- One of two vertical guides that keep a pallet lifter's moving plate level and stop it twisting.
- Datum: the plate's underside with the lift parked. The plate then rises 70 mm.
- In the plate: a round seat 2 deep, 28 mm across for one guide and 28.4 for the other, with an M8 screw from above that reaches 10.3 mm past the seat.
- In the fixed base: two plain bushes, 28 bore and 30 long, from 27 to 57 mm and from 92 to 122 mm below the datum. A wiper's lip ends at 127 mm.
- An M8 shoulder screw with a 13 mm thread closes the lower end.
- Side load at the plate: 0.5 kN at full lift, each time a turning pallet is braked.
- Room below the datum: 260 mm. Light dust, two shifts a day. Yearly need: 400.

At full lift the plate stands 97 mm above the upper bush, so stiffness there sets the column. At 28 mm, 0.5 kN gives 0.5 kN x 97 mm = 48 N m, or 22 MPa. With the bend between the bushes, the column gives by about 0.06 mm at the plate. A 16 mm column would bend over nine times as far.

The length is 218.5 mm, of which 2 mm sit in the plate. With the plate raised by 70 mm, the column must still reach past the lower wiper, at 127 + 70 = 197 mm. It reaches 216.5.

It is hardened shafting, faced and tapped M8 at both ends, 16 mm deep, then ground to 27.96 mm for a running fit. One plain diameter keeps the grinding simple. The upper edge has only a 0.3 mm chamfer, because the seat is shallow; the lower has 1 mm, to enter bushes and wipers from above. The guide for the 28.4 mm seat goes in from below, upper edge first. Its chamfer narrows that end to 27.36 mm, and the wiper's lip is 27.56 mm across, so it enters, but must be started straight.

The model, in FreeCAD:

```python
"""Guide column. Origin: the middle of its upper end, 2 mm above the plate's underside; z points up."""

import FreeCAD as App
import Part
from FreeCAD import Vector

COLUMN_D, COLUMN_L, COLUMN_PLAY = 28, 218.5, 0.04  # f7 in the bushes
COLUMN_THREAD = 16
COLUMN_EDGE = 0.3

radius = (COLUMN_D - COLUMN_PLAY) / 2

COLUMN_OUT = [
    (radius - COLUMN_EDGE, 0),
    (radius, -COLUMN_EDGE),
    (radius, -COLUMN_L + 1),
    (radius - 1, -COLUMN_L),
]

points = [Vector(r, 0, z) for r, z in [(0, 0), *COLUMN_OUT, (0, -COLUMN_L), (0, 0)]]
column = Part.Face(Part.makePolygon(points)).revolve(Vector(0, 0, 0), Vector(0, 0, 1), 360)

for z in (-COLUMN_THREAD, -COLUMN_L):
    column = column.cut(Part.makeCylinder(8 / 2, COLUMN_THREAD, Vector(0, 0, z)))

result = column
Part.show(result)
```
